The floor of a six-armed drone's closed hub, 300 a year, ties the arms together and cools six speed controllers screwed to it. From the centre, with angles from the x axis: arm brackets have M4 screws every 60° at radius 162, 17 mm to each side; controllers have M3 screws at radii 68 and 110 in line with the arms; M5 screws go to posts at x ±57, y ±115; press-in standoffs with 4.2 mm bodies stand at radius 40 (90°, 210°, 330°) and at x ±24.5, y −106.5 and −161.5; an 8 mm cable grommet sits at x −71, y −125; and the hub's side walls have their outer faces 177 mm out at each arm, with 123 mm radii between. At full thrust each bracket pulls outward with 1,000 N, and spray and condensation reach the hub.

The largest loads lie in the plane of the floor, so a flat sheet does the job. I take 2 mm of 5052-H32. It resists spray, conducts the controllers' heat, and is soft enough for the standoffs to be pressed in. Each M4 screw brings 500 N, which bears on 4 x 2 mm with 63 MPa, about a third of the yield.

The outline follows the side walls: a hexagon 354 mm across its flats with rounded corners. Laser cutting makes outline and holes in one go and needs no tool at 300 a year. Holes for M3, M4 and M5 are 3.4, 4.5 and 5.5 mm, which lets six brackets and four posts find their places.

Water that gets in must get out, so four 3 mm drains lie at radius 175, just inside the walls at the corners. The outer rim is chamfered by 0.3 mm on both faces, because hands hold it there. The plate is then anodised.

CAD program (CadQuery, mm):

```python
"""Lower plate."""

import math
import cadquery as cq

CLEAR = {3: 3.4, 4: 4.5, 5: 5.5}
HOOP_Y = 115
POST_X = 57
PLATE_T = 2
EDGE_BREAK = 0.3  # on the outer rim, on both faces
HUB_FLAT_R, HUB_FLAT = 177, 31  # radius and half width of the flat behind each arm
HUB_BEND = HUB_FLAT_R - HUB_FLAT / math.tan(math.radians(30))
AZIMUTHS = range(0, 360, 60)
DRAIN_D, DRAIN_R, DRAIN_AZIMUTHS = 3, 175, (30, 150, 210, 330)  # in the lower plate
BRACKET_SCREW_R = 162
BRACKET_SCREW_Y = 17
GROMMET_HOLE_D = 8
PUMP_GROMMET = (-71, -125)
ESC_R = 56
ESC_SCREWS_X = (12, 54)
STANDOFF_D = 4.2
PDB_SCREW_R = 40
PDB_SCREW_AZIMUTHS = (90, 210, 330)
PUMP_BOARD_Y = -134
PUMP_BOARD_SCREWS = [(x, y) for x in (-24.5, 24.5) for y in (-27.5, 27.5)]


def sin(degrees):
    return math.sin(math.radians(degrees))


def cos(degrees):
    return math.cos(math.radians(degrees))


def turned(point, degrees):
    """A point of the plane, turned about the origin."""
    x, y = point
    return x * cos(degrees) - y * sin(degrees), x * sin(degrees) + y * cos(degrees)


POSTS = [(x, y) for y in (-HOOP_Y, HOOP_Y) for x in (-POST_X, POST_X)]
BRACKET_SCREWS = [turned((BRACKET_SCREW_R, y), a) for a in AZIMUTHS for y in (-BRACKET_SCREW_Y, BRACKET_SCREW_Y)]
ESC_SCREWS = [turned((ESC_R + x, 0), a) for a in AZIMUTHS for x in ESC_SCREWS_X]
PDB_SCREWS = [turned((PDB_SCREW_R, 0), a) for a in PDB_SCREW_AZIMUTHS]
STANDOFFS = PDB_SCREWS + [(x, PUMP_BOARD_Y + y) for x, y in PUMP_BOARD_SCREWS]
DRAINS = [turned((DRAIN_R, 0), a) for a in DRAIN_AZIMUTHS]

plate = (
    cq.Workplane("XY")
    .polygon(6, 2 * HUB_FLAT_R / cos(30))
    .extrude(PLATE_T)
    .rotate((0, 0, 0), (0, 0, 1), 30)
    .edges("|Z")
    .fillet(HUB_BEND)
    .faces("|Z")
    .edges()
    .chamfer(EDGE_BREAK)
)

for d, points in (
    (CLEAR[4], BRACKET_SCREWS),
    (CLEAR[5], POSTS),
    (CLEAR[3], ESC_SCREWS),
    (STANDOFF_D, STANDOFFS),
    (GROMMET_HOLE_D, [PUMP_GROMMET]),
    (DRAIN_D, DRAINS),
):
    plate = plate.cut(cq.Workplane("XY").pushPoints(points).circle(d / 2).extrude(PLATE_T))

result = plate
```
